A trombone's outer slide should touch each inner tube only near that tube's far end. Provide the raised bearing surface there. The inner tube is a plain drawn one, 14.0 mm outside; its far end is the datum. The outer tube running over it has a 14.5 mm bore.

The stroke is 600 mm. At full stroke the outer tube's mouth has come to within 75 mm of the datum, and the weight of the slide then bends each leg with about 0.4 N m. The player moves it fast and often, on a film of cream and water, and may take the slide right off and put it back. It must neither rattle nor bind. There are two in each instrument, so 2,000 a year.

The bearing is a thin nickel silver sleeve, 100 mm long, soldered over the end of the inner tube. At full stroke 73 mm of it still carries load, as the last 2 mm is tapered. Over that length 0.4 N m becomes a pair of forces of only about 5.5 N.

It measures 14.32 mm outside, 0.18 mm under the outer tube's bore, which leaves room for chrome and the film. The bore is 14.1 mm for solder, so the finished wall is just 0.11 mm. A sleeve that thin could not be handled alone. It is cut from thicker drawn tube, soldered on and then ground to size on the inner tube, which also makes it true to that tube. Hard chrome takes the wear.

Both ends taper to 14.2 mm over 2 mm, so that the outer tube's mouth rides on without catching and the film is drawn in.

The part in FreeCAD (millimetres):

```python
"""Stocking."""

import FreeCAD as App
import Part
from FreeCAD import Vector

GAP = 0.1  # solder room on a diameter
INNER_D = 14
STOCKING_D, STOCKING_L, STOCKING_END_D, STOCKING_LEAD = 14.32, 100, 14.2, 2

profile = Part.makePolygon(
    [
        Vector((INNER_D + GAP) / 2, 0, 0),
        Vector(STOCKING_END_D / 2, 0, 0),
        Vector(STOCKING_D / 2, 0, STOCKING_LEAD),
        Vector(STOCKING_D / 2, 0, STOCKING_L - STOCKING_LEAD),
        Vector(STOCKING_END_D / 2, 0, STOCKING_L),
        Vector((INNER_D + GAP) / 2, 0, STOCKING_L),
        Vector((INNER_D + GAP) / 2, 0, 0),
    ]
)
result = Part.Face(profile).revolve(Vector(0, 0, 0), Vector(0, 0, 1), 360)
Part.show(result)
```
